This piece carries a robot arm's first joint on a steel face of 310 x 320 mm. Datum: that face, z along the joint. The face slopes and looks down: z points 55° from straight down, and x runs up the slope.

- Face: four M16 threads on a 270 circle at 0°, 90° and so on; 10 mm pins at (-96, 96) and (96, -96).
- Reducer: flange seat at z = 100, body 166, flange 196, sixteen M8 on a 183 circle from 11.25°; lip seal 200 x 12 above it. The turning link starts at z = 141.
- Motor: seat at z = 0, 84 from the axis at 45°, pilot 95, four M8 on a 115 circle from 0°. It lies behind the face, at z below 0, and passes a window in the steel: from -26 to 138 along the 45° line, and 108 across. Its gears run at z = 24 to 46, in oil, out to radius 114.
- A 36 mm tube turns in the centre, in a 47 x 7 seal.
- End stops: a 12 mm pin at radius 111 reaches down to z = 127 and swings ±162°, to a buffer at each end, 12.5 across and 25 long.

Tilting moment 2 kN m, joint torque 1.5 kN m. In a crash the pin pushes on a buffer with about 35 kN. Thirty a year.

The piece is a motor mount, an oil tank and a structural foot in one, and it never moves. So I take ductile iron: weight does no harm, and it bears the shock of the stops. A sand casting with one core gives the closed gear room without welds that could leak.

The wall is about 8 mm, on a 16 mm floor that holds the motor. The skin narrows from 310 at the foot to 244 at the rim. Each M16 screw sits in an open flute with 24 mm of iron under its head and a 42 mm boss behind it. The tilting moment puts 2,000 / 0.27 = 7.4 kN on one bolt at most, which an M16 carries easily.

The underside is cast 3 mm hollow, so only the outer ring and the motor's pad are milled. The stop groove is cut into the rim, with a straight pocket at each end for the buffer. Two plugs in the skin fill and drain the oil: as the piece hangs, the one at -50° lies high and the one at 160° low.

The part in FreeCAD (millimetres):

```python
"""Base."""

import math
import FreeCAD as App
import Part
from FreeCAD import Vector

TRAVEL = 160  # to each side of the stretched arm; within these, the controller keeps the arm off column and fixture
OVERRUN = 2  # from the controller's limit to the buffer; the drivers' monitored limits brake the arm before it
Z_AXIS = Vector(0, 0, 1)
FLIP = App.Placement(Vector(), App.Rotation(Vector(1, 0, 0), 180))
M16_CLEAR, M16_SINK = 17.5, 26
LEAD_IN = 0.5  # chamfer at the mouth of a seat and the end of a spigot


def pos(x, y, z):
    return App.Placement(Vector(x, y, z), App.Rotation())


def turned(angle):
    return App.Placement(Vector(), App.Rotation(Z_AXIS, angle))


def tilted(angle):
    return App.Placement(Vector(), App.Rotation(Vector(0, 1, 0), angle))


def put(shape, place):
    return shape.transformed(place.toMatrix())


def ring(circle, count, z=0, start=0):
    """Places spaced evenly on a bolt circle."""
    return [turned(start + 360 * k / count) * pos(circle / 2, 0, z) for k in range(count)]


def on(frame, places):
    return [frame * place for place in places]


def flipped(places):
    return [place * FLIP for place in places]


def revolved(points):
    """A round piece from its closed (radius, z) outline."""
    corners = [Vector(x, 0, z) for x, z in points]
    return Part.Face(Part.makePolygon(corners + corners[:1])).revolve(Vector(), Z_AXIS, 360)


def drilled(places, d, depth):
    """Straight round holes; a tapped one has the nominal diameter of its thread."""
    return [put(Part.makeCylinder(d / 2, depth, Vector(0, 0, -depth)), place) for place in places]


def reamed(places, d, depth):
    """Blind holes with a drilled tip."""
    r = d / 2
    return [put(revolved([(0, 0), (r, 0), (r, -depth), (0, -depth - 0.6 * r)]), place) for place in places]


def seat(place, d, depth):
    """An H7 bore with a lead-in."""
    r = d / 2
    return [put(revolved([(0, 0), (r + LEAD_IN, 0), (r, -LEAD_IN), (r, -depth), (0, -depth)]), place)]


def rounded_section(points, radius):
    """The (radius, z) outline of a round piece, to revolve about z; the corners off the axis are rounded."""
    corners = [Vector(x, 0, z) for x, z in points]
    edges, here = [], corners[0]
    for before, corner, after in zip(corners, corners[1:], corners[2:] + corners[:1]):
        if corner.x > 0:
            u, v = (before - corner).normalize(), (after - corner).normalize()
            half, inward = u.getAngle(v) / 2, (u + v).normalize()
            start = corner + u * (radius / math.tan(half))
            middle = corner + inward * (radius / math.sin(half) - radius)
            end = corner + v * (radius / math.tan(half))
            edges += [Part.LineSegment(here, start).toShape(), Part.Arc(start, middle, end).toShape()]
            here = end
        else:
            edges.append(Part.LineSegment(here, corner).toShape())
            here = corner
    edges.append(Part.LineSegment(here, corners[0]).toShape())
    return Part.Face(Part.Wire(edges))


CYCLO = dict(od=196, circle=183, count=16, screw=8, body=166, outz=32, seal=200, seal_width=12)
RIM = 7  # a link's rim beyond the output face
SEAT_RING = 20  # the ring that a reducer is screwed to
WEB = 16  # the wall that a servo motor is screwed to
OIL_PLUG = 8  # DIN 906: thread
MASTER, MASTER_DEPTH, MASTER_BACK, MASTER_MOUTH = 4, 5, 4.5, 3  # a reamed hole to each side of a joint: a gauge enters both at the axis's zero
MODULE = 1.5
BIG = dict(pilot=95, circle=115, screw=8, pinion=37, gear=75)
BASE_SEAT = 100
MOTOR_1_TURN = 45  # motor 1 lies between two of the base's bolts
STOP_PLAY = 1
POCKET_CORNER = 2
STOP = dict(radius=111, pin=12, middle=0, buffer=25)

CENTRE_DISTANCE = MODULE * (BIG["pinion"] + BIG["gear"]) / 2
MOTOR_PLACE = turned(MOTOR_1_TURN) * pos(CENTRE_DISTANCE, 0, 0)

ARM_DUCT = 36
DUCT_SEAL, DUCT_SEAL_WIDTH = 47, 7  # outside and width of the shaft seals round the ducts
CAST_FILLET, PAD_RISE = 4, 3  # inside corners; a machined pad above the cast face round it
BASE_FOOT, BASE_FOOT_HEIGHT, BASE_NECK = 310, 20, 244
BASE_TOP = BASE_SEAT + CYCLO["outz"] + RIM
BASE_SKIN = [(0, 0), (BASE_FOOT / 2 - 1, 0), (BASE_FOOT / 2, PAD_RISE), (BASE_FOOT / 2 - 1, BASE_FOOT_HEIGHT), (140, 62), (128, 108), (BASE_NECK / 2, BASE_TOP), (0, BASE_TOP)]
BASE_ROOM = [(0, WEB), (145, WEB), (132, 62), (127, BASE_SEAT - SEAT_RING), (0, BASE_SEAT - SEAT_RING)]
BASE_RELIEF, MOTOR_PAD = 224, 146  # under the foot
BASE_TOOLING = flipped(ring(140, 4, PAD_RISE, start=MOTOR_1_TURN)[1:])  # hold it on the mill, and are then tapped and plugged
BASE_BOLTS = ring(270, 4)
BASE_GRIP = 24
FLUTE_BREAK = (1.2, 0.8)  # a bolt's flute leaves the cone in a knife edge, which is dressed back at its tip and its sides
BASE_DOWELS = [pos(-96, 96, 0), pos(96, -96, 0)]
BASE_PLUGS = [turned(turn) * pos(147.5, 0, 40) * tilted(72) for turn in (-50, 160)]  # fill and drain, square to the skin
BASE_SEAL = pos(0, 0, PAD_RISE + DUCT_SEAL_WIDTH) * FLIP
BASE_RIM = pos(0, 0, BASE_TOP)
MASTER_PLACE = turned(STOP["middle"] + 180) * pos(BASE_NECK / 2 + MASTER_MOUTH, 0, BASE_TOP - MASTER_BACK) * tilted(90)
BASE_SIDE_HOLES = (
    drilled(BASE_PLUGS, OIL_PLUG, 10) + drilled(BASE_TOOLING, OIL_PLUG, WEB - PAD_RISE)
    + reamed([MASTER_PLACE], MASTER, MASTER_DEPTH + MASTER_MOUTH))
BASE_HOLES = (
    # room for the reducer's flange, the seats of the lip seal and the reducer, and the ring of tapped holes
    seat(BASE_RIM, CYCLO["od"] + 1, CYCLO["outz"] + RIM) + seat(BASE_RIM, CYCLO["seal"], CYCLO["seal_width"] + 1)
    + seat(pos(0, 0, BASE_SEAT), CYCLO["body"], SEAT_RING)
    + drilled(ring(CYCLO["circle"], CYCLO["count"], BASE_SEAT, start=180 / CYCLO["count"]), CYCLO["screw"], SEAT_RING)
    + drilled(on(BASE_RIM, BASE_BOLTS), M16_SINK, BASE_TOP - BASE_GRIP)
    + drilled(flipped(BASE_BOLTS), M16_CLEAR, BASE_GRIP) + reamed(flipped(BASE_DOWELS), 10, 14)
    + seat(MOTOR_PLACE * FLIP, BIG["pilot"], WEB)
    + drilled(on(MOTOR_PLACE * FLIP, ring(BIG["circle"], 4, start=45)), BIG["screw"], WEB + 8)
    + seat(FLIP, DUCT_SEAL, PAD_RISE + DUCT_SEAL_WIDTH)
    + drilled([BASE_SEAL], ARM_DUCT + 2, WEB - PAD_RISE - DUCT_SEAL_WIDTH))


def base_relief():
    """What is cast hollow under the foot, between its rim and the motor's pad."""
    draft = PAD_RISE * math.tan(math.radians(10))
    relief = Part.makeCone(BASE_RELIEF / 2 + draft, BASE_RELIEF / 2, PAD_RISE)
    pad = Part.makeCone(MOTOR_PAD / 2 - draft, MOTOR_PAD / 2, PAD_RISE)
    return relief.cut(put(pad, MOTOR_PLACE))


def base_skin():
    return revolved(BASE_SKIN).cut(base_relief())


def base_room():
    room = rounded_section(BASE_ROOM, CAST_FILLET).revolve(Vector(), Z_AXIS, 360)
    bosses = [put(Part.makeCylinder(21, BASE_SEAT), place) for place in BASE_BOLTS]  # bosses behind the bolts' flutes
    bosses += [put(Part.makeCylinder(13, WEB + 8), place) for place in BASE_DOWELS]
    return room.cut(bosses)


def flute_break():
    """An oval countersink round the lower lip of a flute, square to the cone; z runs along the bolt."""
    (r0, z0), (r1, z1) = BASE_SKIN[3:5]
    lean, r, (tip, sides) = math.atan2(r0 - r1, z1 - z0), M16_SINK / 2, FLUTE_BREAK
    mouth = pos(0, 0, z0 + (r0 - BASE_BOLTS[0].Base.x) / math.tan(lean)) * tilted(90 - math.degrees(lean))
    ovals = []
    for rise in (-2, 1):
        oval = Part.Ellipse(Vector(), r / math.sin(lean) + tip + rise / 2, r + sides + rise)
        ovals.append(put(Part.Wire([oval.toShape()]), mouth * pos(0, 0, rise)))
    return Part.makeLoft(ovals, True).common(Part.makeCylinder(2 * r, z1))


def stop_groove():
    """The pin's groove, and the buffers' straight pockets at its ends."""
    r, size = STOP["radius"], STOP["pin"] + STOP_PLAY
    floor = BASE_TOP - size
    # the angles at which the pin meets the two buffers
    first, last = STOP["middle"] - TRAVEL - OVERRUN, STOP["middle"] + TRAVEL + OVERRUN

    def point(turn, x, y=0):
        return turned(turn).multVec(Vector(x, y, 0))

    inner, outer = r - size / 2, r + size / 2
    track = Part.Wire([
        Part.Arc(point(first, outer), point(STOP["middle"], outer), point(last, outer)).toShape(),
        Part.Arc(point(last, outer), point(last, r, size / 2), point(last, inner)).toShape(),
        Part.Arc(point(last, inner), point(STOP["middle"], inner), point(first, inner)).toShape(),
        Part.Arc(point(first, inner), point(first, r, -size / 2), point(first, outer)).toShape(),
    ])
    track.translate(Vector(0, 0, floor))
    cuts = [Part.Face(track).extrude(Vector(0, 0, size + 1))]

    # under the middle of each buffer; x points away from the pin
    beyond = math.degrees((STOP["pin"] + STOP["buffer"]) / 2 / r)
    chord = r - STOP["buffer"] ** 2 / (16 * r)
    x0, x1 = -STOP["buffer"] / 2 - STOP["pin"] / 2, STOP["buffer"] / 2
    pocket = Part.makeBox(x1 - x0, size, size + 1, Vector(x0, -size / 2, 0))
    pocket = pocket.makeFillet(POCKET_CORNER, [e for e in pocket.Edges if e.BoundBox.ZLength > size])
    for end, way in ((first, -1), (last, 1)):
        cuts.append(put(pocket, turned(end + way * beyond) * pos(chord, 0, floor) * turned(way * 90)))
    return cuts


base = base_skin().cut(base_room())
base = base.cut(BASE_HOLES + BASE_SIDE_HOLES)
base = base.cut([put(flute_break(), place) for place in BASE_BOLTS])
for groove in stop_groove():
    base = base.cut(groove)

result = base.removeSplitter()
Part.show(result)
```
